- Joins the lower end of a leg strut to a free-turning knee pivot.
- Datum: knee axis, Y up the strut, Z outward.
- Strut: 26 × 2.5 mm, z 5.5 to 8, ending at y 18. Two M4 × 10 countersunk screws from outside at y 25.5 and 42.5, into a 26 × 32 × 4.5 mm plate behind the strut.
- Journal: hollow, glass-filled polyamide, 25.7 mm across at z 11, tapering 0.6° per side towards the body.
- Thrust washers, 33 mm across with a 26 mm hole, run on both sides, at z 1 and z 11.
- The lower link stops against this part's sides at 120° each way.
- 55 N fore and aft at the pivot; a million slow swings.
- Dust and sweat, no regular greasing.
- 6,000 a year.

Loads at the knee are small: 55 N on a journal 26 mm across and 10 mm long is 0.2 MPa. Plain polyamide carries that dry, so the moulded socket is its own bearing. Its wear is still open: the journal is polyamide too, a poor partner without grease, and its glass fibres can scour the softer seat, the more so with dust. Before the material is settled, a moulded socket and link must run a million swings at 55 N, dry and dusty. If the play more than doubles, mould the socket in PTFE-filled polyamide and run it again.

The seat is 26 mm at the outer face and tapers at the journal's angle. The two bear over their whole length, with about 0.3 mm of play, and the taper is also the draft that the mould needs.

The body is 34 mm wide, which leaves a 4 mm ring round the seat, and 50 mm long above the axis, enough to hold the strut's last 32 mm. The strut lies in a channel open at the back and the top, between cheeks just under 4 mm thick. A wall 2.6 mm thick separates channel from journal. Over the strut 3 mm is left for the countersunk heads.

Where ring and cheeks meet, a core pin on each side takes out the thick spot, so it doesn't sink.

The model, in CadQuery:

```python
"""Knee socket."""

from math import radians, tan
import cadquery as cq

DRAFT, FIT_DRAFT = 1, 0.6
LEAD_IN = 0.3
THIGH = 400
M4_CLEAR = 4.5
CROSS_HEAD = 8.4
LONG_SCREW = 10
HUB_LOW = 1
HUB_WALL = 2.5
STRUT_W = 26
STRUT_PLAY = 0.15
STRUT_T = 2.5
CHANNEL_CORNER = 0.8
STRUT_SCREW_PITCH, STRUT_SCREW_EDGE = 17, 7.5
GRIP = STRUT_SCREW_PITCH + 2 * STRUT_SCREW_EDGE
CLAMP_END = 85
CLAMP_TOP = 11
CLAMP_EDGE_R = 1
CLAMP_PLATE_T = 4.5
STRUT_Z = HUB_LOW + CLAMP_PLATE_T
SOCKET_H, SOCKET_HUB_R = 50, 15.5
STRUT_FROM, STRUT_TO = CLAMP_END - GRIP, THIGH - SOCKET_H + GRIP
STRUT_SCREWS = [end + STRUT_SCREW_EDGE + k * STRUT_SCREW_PITCH for end in (STRUT_FROM, STRUT_TO - GRIP) for k in (0, 1)]
RING_D = 34
JOURNAL_SEAT = 26
SOCKET_CORE_X, SOCKET_CORE_Y, SOCKET_CORE_D = 14.3, 7.3, 2


def cone_hole(z, down, head, clear, depth):
    """A countersunk hole from the height z, downward or upward."""
    way = -1 if down else 1
    return (
        cq.Workplane("XZ")
        .polyline([(0, z - way * LEAD_IN), (head / 2 + LEAD_IN, z - way * LEAD_IN), (clear / 2, z + way * (head - clear) / 2),
                   (clear / 2, z + way * depth), (0, z + way * depth)])
        .close()
        .revolve(360, (0, 0, 0), (0, 1, 0))
    )


def turned(profile):
    """A piece of revolution about Z through (diameter, z)."""
    return (
        cq.Workplane("XZ")
        .polyline([(d / 2, z) for d, z in profile])
        .close()
        .revolve(360, (0, 0, 0), (0, 1, 0))
    )


def drafted(height, draft=DRAFT):
    return height * tan(radians(draft))


def strut_channel(length, hub_r):
    """The room for the strut and its clamp plate, from an open end at -Y to the round wall. The socket turns it half round, to open at +Y."""
    depth = STRUT_Z + STRUT_T - HUB_LOW
    plan = (
        cq.Sketch()
        .push([(0, -(length + 1) / 2)])
        .rect(STRUT_W + 2 * (STRUT_PLAY + drafted(depth)), length + 1)
        .reset()
        .circle(hub_r, mode="s")
        .reset()
        .vertices(">Y")
        .fillet(CHANNEL_CORNER)
        .reset()
    )
    return cq.Workplane("XY", origin=(0, 0, HUB_LOW)).placeSketch(plan).extrude(depth, taper=DRAFT)


def journal_seat(z):
    """Seat and journal have the same draft, so that they bear over their whole length."""
    return JOURNAL_SEAT - 2 * drafted(CLAMP_TOP - z, FIT_DRAFT)


socket = (
    cq.Workplane("XY", origin=(0, 0, HUB_LOW))
    .moveTo(-RING_D / 2, 0)
    .threePointArc((0, -RING_D / 2), (RING_D / 2, 0))
    .lineTo(RING_D / 2, SOCKET_H)
    .lineTo(-RING_D / 2, SOCKET_H)
    .close()
    .extrude(CLAMP_TOP - HUB_LOW, taper=DRAFT)
    .faces(">Z")
    .edges()
    .fillet(CLAMP_EDGE_R)
)
socket = socket.cut(strut_channel(SOCKET_H, SOCKET_HUB_R).rotate((0, 0, 0), (0, 0, 1), 180))
for y in STRUT_SCREWS[2:]:
    socket = socket.cut(cone_hole(CLAMP_TOP, True, CROSS_HEAD, M4_CLEAR, LONG_SCREW).translate((0, THIGH - y, 0)))
socket = socket.cut(
    turned([(0, HUB_LOW), (journal_seat(HUB_LOW), HUB_LOW), (journal_seat(CLAMP_TOP - LEAD_IN), CLAMP_TOP - LEAD_IN),
            (JOURNAL_SEAT + 2 * LEAD_IN, CLAMP_TOP), (0, CLAMP_TOP)])
)
cores = (
    cq.Workplane("XY", origin=(0, 0, HUB_LOW))
    .pushPoints([(k * SOCKET_CORE_X, SOCKET_CORE_Y) for k in (1, -1)])
    .circle(SOCKET_CORE_D / 2)
    .extrude(CLAMP_TOP - HUB_LOW - HUB_WALL, taper=DRAFT)
)
socket = socket.cut(cores)

result = socket
```
